A robot's sloping deck needs two cross members, both the same. Measure sideways from the robot's middle, and down from the underside of the deck's tray, square to its slope.

The tray rests on the member. Two 12 mm plywood walls, centred 94 mm to each side, carry it; their top edges lie level with the tray's underside and may be notched. Two wooden rails close the deck's sides. Their inner faces are 138 mm out, they are 12 mm thick, and they hang from the member's ends. Nothing may show below the rails' lower edges, 25 mm down.

Allow for 40 N in the middle: a 20 N payload and about as much again for the deck and its electronics.

The member reaches from rail to rail, so it is 276 mm long. I make it 25 mm deep, the full depth down to the rails' lower edges, and let it into notches in the walls so that its top is level with theirs.

Strength is no problem. 40 N in the middle of the 188 mm between the walls gives 1.9 Nm, and a 20 x 25 mm section sees 0.9 MPa. The screws set the 20 mm width. A 3.8 mm hole above each wall lets a screw pass from the tray into the wall, and 8 mm of wood stays on either side of it.

Each end has a pilot hole 28.5 mm deep for the rail's screw, since end grain needs the length. It stops well short of the hole over the wall.

Planed pine is sawn to length and drilled in a jig. The long edges are rounded by 1 mm.

The model, in CadQuery:

```python
"""Deck bearer, drawn about its own middle, which lies 12.5 mm below the tray's underside: y runs sideways, z up and square to the slope."""

import cadquery as cq

PLY, ARRIS, FRAME_HALF = 12, 1, 100
RAIL, DECK_HALF = (295, 12, 72), 150
RAIL_INSIDE = DECK_HALF - RAIL[1]
BEARER = (20, 25)
PILOT = {2.2: 1.5, 2.5: 1.7, 2.9: 2, 3: 2, 3.5: 2.4, 4: 2.8, 4.2: 2.8}
CLEAR = {2.2: 2.5, 2.5: 2.8, 2.9: 3.2, 3: 3.4, 3.5: 3.8, 4: 4.5, 4.2: 4.5, 5: 5.5, 6: 6.6}
SIDES = (-1, 1)

DECK_SCREWS = [(0, side * (FRAME_HALF - PLY / 2)) for side in SIDES]
RAIL_SCREW = (3.5, 40)  # diameter, length
PILOT_DEPTH = RAIL_SCREW[1] + 0.5 - RAIL[1]

# A length of planed timber, its arrises eased
bearer = cq.Workplane("XY").box(BEARER[0], 2 * RAIL_INSIDE, BEARER[1]).edges("|Y").fillet(ARRIS)

# Clearance holes for the deck screws
bearer = bearer.faces(">Z").workplane().pushPoints(DECK_SCREWS).hole(CLEAR[3.5])

# Pilot holes for the rail screws, one in each end
for end in ("<Y", ">Y"):
    bearer = (
        bearer.faces(end)
        .workplane(origin=(0, 0, 0))
        .hole(PILOT[RAIL_SCREW[0]], PILOT_DEPTH)
    )

result = bearer
```
